A camera head turns on a fixed deck by a hollow ABS hub that passes down through it. This gear drives the hub from below and stops the head from lifting out. Datum: the hub's end face, on its axis; heights in mm.

- Hub: 20 across, bore 8, three holes for 2 mm screws at radius 7.3, at 90, 210 and 330 degrees. A gate stub stands at radius 8, at 270 degrees.
- Deck: underside at +0.9, with a 20.25 bore round the hub.
- Pinion: nylon, 20 teeth, module 0.8, 20 degrees, axis 23.2 away, teeth from −2.0 to +0.6.
- A 7 x 2.8 plug must pass through the middle.
- Free radius 16.4; free depth to −3.4, but only to −1.7 within radius 5.1, where a fixed collar stands round the wires' way.
- Torque 0.034 N m. Lifted by its head, the robot hangs about 3 N on this part.
- 50,000 a year.

The axis distance gives 2 x 23.2 / 0.8 − 20 = 38 teeth, with a tip radius of 16.0 mm that just fits. Acetal runs well against the nylon pinion and under the ABS deck, and a moulded gear is accurate enough with 0.15 mm of backlash.

A 1.4 mm web lies against the hub's end and takes the three screws. Above it, a ring of 20.2 mm bore fits round the hub and centres the gear. The ring's top stops 0.3 mm under the deck. That small play lets the head turn freely, and the ring catches the deck when the robot is picked up by its head.

The middle has an 8 mm bore, chamfered below, for the plug. Three 3 mm holes lie between the screw holes. One clears the hub's gate stub, whichever of the three ways the gear is put on. The gear's own gate is under the web, away from teeth and ring.

CAD program (CadQuery, mm):

```python
"""Pan gear. The underside of its teeth at z = 0."""

import math
import cadquery as cq

WALL = 1.6
CLEAR = 2.3
GAP = 0.1  # at seams
END_PLAY = 0.3
LEAD_IN = 0.3
HEAD_Z = 55
HUB_D, HUB_BORE, HUB_Z, HUB_FLOOR, HUB_SCREW_R = 20, 8, -20.3, 1.4, 7.3
HUB_SCREWS = [(HUB_SCREW_R * math.cos(math.radians(a)), HUB_SCREW_R * math.sin(math.radians(a))) for a in (90, 210, 330)]
HUB_SPRUE_R, SPRUE_RELIEF = 8, 3  # the hub is gated on its end face
MODULE = 0.8
GEAR_TEETH = 38
BACKLASH = 0.15
GEAR_Z, GEAR_W, GEAR_WEB = 32.7, 2.6, 25
TURRET_Z = 37.2


def gear_outline(teeth, first):
    """An involute spur gear of 20 degrees, with a tooth at the angle `first`."""
    pitch = MODULE * teeth / 2
    base, root, tip = pitch * math.cos(math.radians(20)), pitch - 1.25 * MODULE, pitch + MODULE
    involute = lambda r: math.tan(math.acos(base / r)) - math.acos(base / r)
    half = lambda r: (math.pi * MODULE - BACKLASH) / (4 * pitch) + involute(pitch) - involute(max(r, base))
    at = lambda r, a: (r * math.cos(a), r * math.sin(a))
    outline = cq.Workplane("XY")
    for k in range(teeth):
        a = math.radians(first) + k * math.tau / teeth
        rise, fall = ([at(r, a + s * half(r)) for r in (root, pitch, tip)] for s in (-1, 1))
        outline = outline.lineTo(*rise[0]) if k else outline.moveTo(*rise[0])
        outline = outline.threePointArc(rise[1], rise[2]).lineTo(*fall[2]).threePointArc(fall[1], fall[0])
    return outline.close()


seat, top = HEAD_Z + HUB_Z - GEAR_Z, TURRET_Z - WALL - END_PLAY - GEAR_Z
floor = seat - HUB_FLOOR

gear = gear_outline(GEAR_TEETH, 90).extrude(GEAR_W)
gear = gear.cut(cq.Workplane("XY").circle(GEAR_WEB / 2).extrude(floor))
gear = gear.cut(cq.Workplane("XY", origin=(0, 0, seat)).circle(GEAR_WEB / 2).extrude(GEAR_W))

# centres it, and holds the head down
collar = cq.Workplane("XY", origin=(0, 0, seat)).circle(HUB_D / 2 + 1.4).circle(HUB_D / 2 + GAP).extrude(top - seat)
gear = gear.union(collar)

# the bore, with a chamfer at its mouth
gear = gear.faces(">Z").workplane(origin=(0, 0, 0)).hole(HUB_BORE)
mouth = cq.selectors.BoxSelector(
    (-HUB_BORE, -HUB_BORE, floor - 0.1), (HUB_BORE, HUB_BORE, floor + 0.1), boundingbox=True
)
gear = gear.edges(mouth).chamfer(LEAD_IN)

gear = gear.faces(">Z").workplane(origin=(0, 0, 0)).pushPoints(HUB_SCREWS).hole(CLEAR)
gear = (
    gear.faces(">Z")
    .workplane(origin=(0, 0, 0))
    .polarArray(HUB_SPRUE_R, -90, 360, len(HUB_SCREWS))  # room for the stub of the hub's sprue, however the gear is put on
    .hole(SPRUE_RELIEF)
)

result = gear
```
